- Joins the two halves of a chest-lid hinge and is the axis they turn on.
- Datum: middle of the hinge, on its axis.
- The lid's strap has one eye, 35 mm wide, centred. The body's leaf has two, from 18 to 31 mm either side. All have a 6.4 mm bore and are 12.4 mm across outside.
- Load across the axis, from the strap to the leaf: 300 N in normal opening, about 800 N if someone pushes the open lid hard against its stop.
- The lid turns 92°, a few times a day.
- The hinge is outside the chest, within reach when it is locked. Removing the pin must not be an easy way in.
- Dry indoor air.
- 240 a year, two per chest.

The pin must turn freely yet be hard to remove. I use 6 mm mild steel rod, which leaves 0.4 mm in the 6.4 mm eyes and is soft enough to rivet cold.

One end has a 9 mm head, 2 mm thick. The other is peened over once the hinge is together, so there is no screw or clip to undo. Both heads stay inside the 12.4 mm outline of the eyes. The heads are 62.2 mm apart over a 62 mm leaf, so peening does not clamp the eyes.

With the normal 300 N spread evenly along each eye, the bending moment is 150 N × (24.5 − 8.75) mm = 2,360 N mm. Over a section modulus of 21 mm³ that is 111 MPa, under half of the steel's 235 MPa yield. At 800 N the same sum gives about 300 MPa, over yield. Pressure gathers near the gaps between the eyes, which shortens the lever, but this case is to be tested.

CAD program (FreeCAD, mm):

```python
"""Hinge pin."""

import FreeCAD as App
import Part
from FreeCAD import Vector

PIN_D = 6
LEAF_W = 62
PIN_HEAD = (9, 2)

PIN_END = LEAF_W / 2 + 0.2
HINGE_PIN = [
    (PIN_HEAD[0] / 2, -PIN_END - PIN_HEAD[1]),
    (PIN_HEAD[0] / 2, -PIN_END),
    (PIN_D / 2, -PIN_END),
    (PIN_D / 2, LEAF_W / 2),
    (PIN_HEAD[0] / 2, LEAF_W / 2),
    (PIN_D / 2, LEAF_W / 2 + PIN_HEAD[1]),
]

points = [(0, HINGE_PIN[0][1]), *HINGE_PIN, (0, HINGE_PIN[-1][1])]
profile = Part.makePolygon([Vector(r, 0, z) for r, z in points + points[:1]])
result = Part.Face(profile).revolve(Vector(0, 0, 0), Vector(0, 0, 1), 360)
Part.show(result)
```
